The rotating lower part of a plasma torch, which joins nozzle to spindle and encloses a 1 kW arc. In mm: z up from its lower face.

- Nozzle: M24 x 1, 10 long, shoulder against the lower face.
- Ceramic tube, 22 x 55, stands on the nozzle from z 10 and must not fall out while the nozzle is off.
- Lip seal, 22 across, z 76 to 80, running on a fixed 16 mm tube.
- Spindle: M24 x 1 from z 83.5 to 90.5, then a 24.98 pilot from z 93. A bearing's inner ring, 32 across, has to be clamped at z 96.
- Fixed housing with a 33 bore from z 69 upward.
- Turns at 2,500 rpm, returns the arc's current, and sheds heat to the air.
- Fitted with a 4 mm pin spanner; 300 a year.

Heat and true running rule here. Aluminium 6061-T6 conducts well and keeps the spinning mass low, and every surface but the spanner holes can be turned.

Threads centre poorly, so a 25 mm bore above the upper thread sits on the spindle's pilot. It is cut in one chucking with the lip seal's seat. The top face, 30 across, clamps the bearing's inner ring.

Outside, the barrel is 33 mm across and steps down to 31 inside the housing, 1 mm clear all round. Eleven grooves, 2.5 wide and 1.5 deep, add about 40% to the cooling surface and leave at least 3 mm of wall over the nozzle's thread.

The ceramic tube sits in a 22.3 mm bore with a shoulder above. An O-ring of 1.5 mm cord in a 24.4 mm groove, squeezed 20%, holds it. That groove lies under a rib, where the wall is thickest. Two opposite pin holes keep the balance.

The barrel is black anodised, and that film insulates: all over, it would leave the arc's current no sure way from nozzle to spindle. So both threads, the 25 mm bore and both end faces are masked and stay bare. Bare aluminium can gall, so the nozzle's thread gets a thin smear of nickel anti-seize paste at each fitting.

CAD program (build123d, mm):

```python
"""Barrel. Its lower face, the brief's z 0, lies at z 47 here."""

from build123d import *

X = Vector(1, 0, 0)
Z = Vector(0, 0, 1)
CUT = Mode.SUBTRACT
STANDING = (Align.CENTER, Align.CENTER, Align.MIN)


def row(count, pitch, middle=0):
    return tuple(middle + (k - (count - 1) / 2) * pitch for k in range(count))


NECK_D, NECK_THREAD, NECK_GROOVES, NECK_GROOVE = 33, 24, row(11, 5.5, 82), (30, 2.5)
SPANNER_HOLE = (4.1, 3)
SPANNER_Z = 112.5
LIP_SEAL, LIP_SEAL_Z = (16, 22, 4), 123  # DIN 3760: shuts the air's way up, and follows 0.2 of run-out
BARREL_OUTSIDE = [(32, 47), (NECK_D, 47.5), (NECK_D, 115), (31, 115.5), (31, 142.5), (30, 143)]
BARREL_INSIDE = [(NECK_THREAD, 47), (NECK_THREAD, 60), (23, 60), (23, 63), (22.3, 63.5), (22.3, 112.5), (19, 112.5), (19, LIP_SEAL_Z), (LIP_SEAL[1], LIP_SEAL_Z),
                 (LIP_SEAL[1], 127), (23, 127.5), (23, 129), (NECK_THREAD, 129), (NECK_THREAD, 138), (25, 138.5), (25, 142.7), (25.6, 143)]
SLEEVE_GROOVE = (24.4, 105, 2)


def facing(points, out):
    return [Location(Plane(p, z_dir=out)) for p in points]


def rod(points, way, d, length, mode=Mode.ADD):
    with Locations(*facing(points, way)):
        Cylinder(d / 2, length, align=STANDING, mode=mode)


def drilled(points, out, d, depth):
    rod(points, -out, d, depth, CUT)


def outline(corners, radius=0):
    """A sketch through corners (u, v) or (u, v, radius)."""
    with BuildSketch() as sketch:
        with BuildLine():
            Polyline(*(c[:2] for c in corners), close=True)
        make_face()
        radii = [c[2] if len(c) > 2 else radius for c in corners]
        for r in sorted(set(radii) - {0}):
            spots = [Vector(*c[:2]) for c, own in zip(corners, radii) if own == r]
            fillet([v for v in sketch.vertices() if any((Vector(v) - s).length < 1e-4 for s in spots)], r)
    return sketch.sketch


def oblong(us, vs, radius=0):
    return outline([(us[0], vs[0]), (us[1], vs[0]), (us[1], vs[1]), (us[0], vs[1])], radius)


def turned(outside, inside=()):
    """A revolve from corners (diameter, z) or (diameter, z, radius), both lists rising."""
    inside = list(inside) or [(0, outside[-1][1])]
    if inside[0][0] == 0:
        inside.insert(0, (0, outside[0][1]))
    revolve(Plane.XZ * outline([(d / 2, *rest) for d, *rest in [*outside, *reversed(inside)]]), Axis.Z)


def groove(d, z, width):
    revolve(Plane.XZ * oblong((d / 2, d), (z, z + width)), Axis.Z, mode=CUT)


def inner_groove(d, z, width):
    rod([(0, 0, z)], Z, d, width, CUT)


# Black anodised; both threads, the 25 bore and both end faces are masked and stay bare, to carry the arc's current
with BuildPart() as barrel:
    turned(BARREL_OUTSIDE, BARREL_INSIDE)
    for z in NECK_GROOVES:
        groove(NECK_GROOVE[0], z - NECK_GROOVE[1], NECK_GROOVE[1])
    inner_groove(*SLEEVE_GROOVE)
    for out in (X, -X):
        drilled([out * NECK_D / 2 + Z * SPANNER_Z], out, *SPANNER_HOLE)

result = barrel.part
```
